- The nut couples a toilet supply hose to its valve and squeezes the gasket between them.
- Datum: the end face of the valve's outlet, which has 8.5 mm of male 9/16-24 UNEF thread behind it.
- When tight, the hose fitting's collar (12.8 mm across) lies from 1.6 to 2.8 mm in front of that face. A 10 mm journal follows up to 4.8 mm, where a 13 mm ferrule begins.
- The nut turns on the journal without twisting the hose. It is put on before the ferrule is crimped, and stays on.
- Water at 20 bar acts on a 12 mm mouth.
- Tightened with a common spanner in a damp room; visible.

At 20 bar the water pushes with 113 mm² × 2 MPa = 226 N, so a small nut will do. It is turned from 17 mm hexagon bar in brass C360, a common spanner size, and nickel plated against the damp.

The floor is 1.5 mm thick, which leaves 0.5 mm of play on the 2 mm journal. Its 10.3 mm bore turns freely there but can't pass the collar, on which it bears at about 5 MPa from the water.

The nut is 10.8 mm high and reaches 6.5 mm over the outlet, for between five and six turns of thread. Behind the thread, a relief 14.7 mm across and 1.7 wide lets the tool run out and gives the collar room. The wall there is still 1.15 mm at the flats. Both ends of the hexagon are chamfered.

The model, in OpenSCAD:

```openscad
// Hose nut. z = 0 is its open end, with z toward the hose; when tight, the outlet's end face lies at z = 6.5.

$fn = 96;

INCH = 25.4;
OUTLET_D = 9 / 16 * INCH;
// width of a thread relief; how far a female thread's entry chamfer reaches past its major diameter
RELIEF = 1.7;
ENTRY = 0.2;
PLAY = 0.3;  // on diameter, where a piece only passes through another
SWIVEL_D = 10;
NUT_AF = 17;
NUT_H = 10.8;
NUT_FLOOR = 1.5;
NUT_ROOM = 14.7;
eps = 0.01;  // how far a cutter overlaps the faces that it opens


// The half section of a round piece, from [diameter, height] points.
module half_section(points) {
    polygon([for (p = points) [p[0] / 2, p[1]]]);
}

function corners(across_flats) = across_flats / cos(30);

function lean(height, angle) = height * tan(angle);

// The 30 degree chamfer that takes off a hexagon's corners, from the end face at that height.
function nut_chamfer(across_flats, face, inward) =
    let (land = across_flats - 0.5, tip = corners(across_flats) + 0.5)
    [[land, face], [tip, face + inward * lean((tip - land) / 2, 30)]];

module hexagon_blank(across_flats, height) {
    bottom = nut_chamfer(across_flats, 0, 1);
    top = nut_chamfer(across_flats, height, -1);
    intersection() {
        translate([0, 0, -eps])
            cylinder(d = corners(across_flats), h = height + 2 * eps, $fn = 6);
        rotate_extrude()
            half_section([
                [0, 0],
                bottom[0], bottom[1],
                top[1], top[0],
                [0, height]
            ]);
    }
}

// A nut's thread from its chamfered mouth at z = 0, with the relief at its floor.
function nut_bore(d, depth, relief_d) = [
    [d + 2 * (ENTRY + eps), -eps],
    [d, ENTRY],
    [d, depth - RELIEF],
    [relief_d, depth - RELIEF],
    [relief_d, depth]
];

module bore() {
    depth = NUT_H - NUT_FLOOR;
    rotate_extrude()
        half_section(concat(
            [[0, -eps]],
            nut_bore(OUTLET_D, depth, NUT_ROOM),
            [
                [SWIVEL_D + PLAY, depth],
                [SWIVEL_D + PLAY, NUT_H + eps],
                [0, NUT_H + eps]
            ]
        ));
}

module nut() {
    difference() {
        hexagon_blank(NUT_AF, NUT_H);
        bore();
    }
}

nut();
```
